- Visible cover that leads from a robot's round base to the square housing above it.
- Datum: ledge of the band below, z = 0, on the vertical axis.
- Band: bore radius 247.5 up to z = 5. Three radial keys, 2.4 wide and 3.5 high, at the right, the front and the left, reach in to radius 243.6.
- Light strip: 12 wide, wound on radius 247 from z = 5 to 17; its lead enters at the rear through a 9.5 way.
- Housing: 334 × 344 outside at z = 119, foot at z = 83. It is lowered in from above.
- Rear grille: 154 wide, lower edge at z = 96, must come off.
- Emergency stop at the rear, z = 52, 220 from the axis: 22.3 hole, 60 disc, pushed with 40 N.
- Screws with 7.6 heads, reached from both flanks at y ±137, z = 64.
- Wiped with disinfectant. 1,000 a year.

The form changes from a circle to a rounded square, which suits a moulding: white ABS, opening upward, with slides for the openings in its sides.

The wall is about 3 mm at the mouth and 4.5 at the foot, measured level. The mouth is 337 × 347 at its top, 1.6 clear of the housing all round.

At the foot a spigot of radius 247 stands in the band's bore and leaves 0.5 for elastic adhesive. Its outside is also the floor of the light strip's groove. A change of 0.1% in shrinkage alters this diameter by 0.5 mm, so the fit can't centre it. Three notches, 2.65 wide, slide on the radial keys and centre it at any size.

The flare leans, so the stop gets its own nearly upright flat, wider than the 60 disc. The rim dips to z = 92 behind, 4 below the grille. Oblong holes of 20 × 10 let heads and driver through to the screws.

The model, in build123d:

```python
"""Skirt. Here z = 0 is the floor, and the band's ledge, the brief's datum, lies at z = 309; +y is the front."""

import math
from build123d import *

SIDES = (-1, 1)
WALL = 3  # ABS shells
DRAFT = math.tan(math.radians(1))
BASE_R = 250
RING_W = 12
RING_HIGH = 320
GROOVE_R = 247
LEAD_HOLE = 9.5
BAND_LEDGE = 309
SKIRT_KEYS, SKIRT_KEY, SKIRT_KEY_PLAY = (0, 90, 180), (243.6, 2.4, 3.5), 0.25  # three radial keys (inner radius, width, height) centre and clock it at any shrinkage
SKIRT_Z, SKIRT_TOP, SKIRT_R, SKIRT_BORE_R = RING_HIGH + RING_W / 2, 428, 249.3, 244.8
SKIRT_X, SKIRT_Y, SKIRT_CORNER, SKIRT_RIM, SKIRT_BLEND = 171.5, 176.5, 20.5, 3, 9
NOTCH_Z, NOTCH_LOW, NOTCH_HIGH = 401, 107, 127
KEYHOLE_Y, KEYHOLE_Z, KEYHOLE_L, KEYHOLE_H = 137, 373, 20, 10
PANEL_HOLE = 22.3  # IEC 60947-5-1 panel hole
STOP_Y = -220
STOP_Z = 361
STOP_TILT = 1
LEGEND_D = 60
HOUSING_FOOT = 392


def outline(points, plane=Plane.XZ):
    """A polygon on a plane; a third number rounds that corner."""
    turn = sum(a[0] * b[1] - b[0] * a[1] for a, b in zip(points, points[1:] + points[:1]))
    with BuildSketch(plane) as sketch:
        Polygon(*[p[:2] for p in (points if turn > 0 else points[::-1])], align=None)
        for x, y, *radius in points:
            if radius:
                fillet(sketch.vertices().sort_by_distance((x, y, 0))[0], radius[0])
    return sketch.sketch


def pad(z, half_x, half_y, radius, y=0, x=0, plane=Plane.XY):
    """A rounded rectangle, z off a plane."""
    with BuildSketch(plane.offset(z)) as sketch:
        with Locations((x, y)):
            RectangleRounded(2 * half_x, 2 * half_y, radius)
    return sketch.sketch


def peg(start, way, length, d, d_end=None):
    """A pin, boss or bore from a point along a direction; it tapers to d_end."""
    plane = Plane(start, z_dir=way)
    return Solid.make_cone(d / 2, d_end / 2, length, plane) if d_end else Solid.make_cylinder(d / 2, length, plane)


DOWN = (0, 0, -1)
CUT = Mode.SUBTRACT
STOP_SEAT = Plane((0, STOP_Y, STOP_Z), x_dir=(1, 0, 0), z_dir=(0, -1, math.tan(math.radians(STOP_TILT))))


def skirt_loft(inset):
    """The flare from the round band to the square housing; inset is a share of the wall, 1 for the inside."""
    r, rim = SKIRT_R - inset * (SKIRT_R - SKIRT_BORE_R), inset * SKIRT_RIM
    x, y, corner = SKIRT_X - SKIRT_CORNER, SKIRT_Y - SKIRT_CORNER, SKIRT_CORNER - rim
    on_circle = lambda a: (r * math.cos(math.radians(a)), r * math.sin(math.radians(a)), SKIRT_Z)
    low, high = [], []
    for k, (i, j) in enumerate([(1, 1), (-1, 1), (-1, -1), (1, -1)]):
        on_corner = lambda a, i=i, j=j: (i * x + corner * math.cos(math.radians(a)), j * y + corner * math.sin(math.radians(a)), SKIRT_TOP)
        a, half = 90 * k + 45, SKIRT_BLEND / 2
        low += [Edge.make_three_point_arc(*map(on_circle, turns)) for turns in ((a - half, a, a + half), (a + half, a + 45, a + 90 - half))]
        high += [Edge.make_three_point_arc(*map(on_corner, (a - 45, a, a + 45))), Edge.make_line(on_corner(a + 45), on_corner(a + 45, -j, i))]
    return Solid.make_loft([Wire(low), Wire(high)], ruled=True)


def skirt_form(inset):
    """The flare with its dip under the grille and the upright seat of the stop button."""
    wall, seat = inset * WALL, STOP_SEAT.offset(-inset * WALL)
    dip = [(-NOTCH_LOW - wall / 2, NOTCH_Z - wall, 8 + wall), (NOTCH_LOW + wall / 2, NOTCH_Z - wall, 8 + wall), (2 * NOTCH_HIGH - NOTCH_LOW + wall / 2, 2 * SKIRT_TOP - NOTCH_Z - wall),
           (NOTCH_LOW - 2 * NOTCH_HIGH - wall / 2, 2 * SKIRT_TOP - NOTCH_Z - wall)]
    with BuildPart() as form:
        add(skirt_loft(inset))
        extrude(outline(dip, Plane.XZ.offset(150)), 120, dir=(0, -1, 0), mode=CUT)
        add(peg(seat.origin, seat.z_dir, 40, LEGEND_D + 2 + 2 * wall, LEGEND_D + 4.5 + 2 * wall), mode=CUT)
        add(peg(seat.origin, -seat.z_dir, 40, LEGEND_D + 4 - 2 * wall, LEGEND_D + 8 - 2 * wall))
    return form.part


def skirt_room(inset):
    """What the skirt encloses, open to the band below and to the housing above."""
    rim, r = inset * SKIRT_RIM, SKIRT_R - inset * (SKIRT_R - SKIRT_BORE_R)
    with BuildPart() as room:
        add(skirt_form(inset))
        add(peg((0, 0, SKIRT_Z), DOWN, 30, 2 * r, 2 * r + 0.6))
    return room.part


def skirt_mouth(more):
    """The opening that the housing stands in."""
    grown = lambda z: (SKIRT_TOP - z) * DRAFT / 2 - SKIRT_RIM + 0.2 + more
    with BuildPart() as mouth:
        loft([pad(z, SKIRT_X + grown(z), SKIRT_Y + grown(z), SKIRT_CORNER + grown(z)) for z in (HOUSING_FOOT - 10, SKIRT_TOP + 1)])
    return mouth.part


half, top = (SKIRT_KEY[1] + SKIRT_KEY_PLAY) / 2, BAND_LEDGE + SKIRT_KEY[2] + 0.5
flank = [(half + 0.6, BAND_LEDGE), (half, BAND_LEDGE + 0.8), (half - 0.05, top)]
with BuildPart() as notch:  # for a key of the band
    extrude(outline(flank + [(-y, z) for y, z in flank[::-1]], Plane.YZ.offset(SKIRT_KEY[0])), BASE_R - SKIRT_KEY[0], dir=(1, 0, 0))
with BuildPart() as skirt:
    add(skirt_form(0))
    add(peg((0, 0, SKIRT_Z), DOWN, SKIRT_Z - BAND_LEDGE, 2 * GROOVE_R, 2 * GROOVE_R - 0.4))  # floor of the light groove, and spigot
    add(skirt_room(1), mode=CUT)
    add(skirt_mouth(0), mode=CUT)
    add([Rot(0, 0, angle) * notch.part for angle in SKIRT_KEYS], mode=CUT)
    add(peg(STOP_SEAT.offset(1).origin, -STOP_SEAT.z_dir, 6, PANEL_HOLE), mode=CUT)
    add(peg((0, -240, RING_HIGH), (0, -1, 0), 12, LEAD_HOLE), mode=CUT)  # the light strip's lead
    with BuildSketch(Plane.YZ):  # key holes for the module's screws
        with Locations(*[(side * KEYHOLE_Y, KEYHOLE_Z) for side in SIDES]):
            SlotOverall(KEYHOLE_L, KEYHOLE_H)
    extrude(amount=BASE_R, both=True, mode=CUT)

result = skirt.part
```
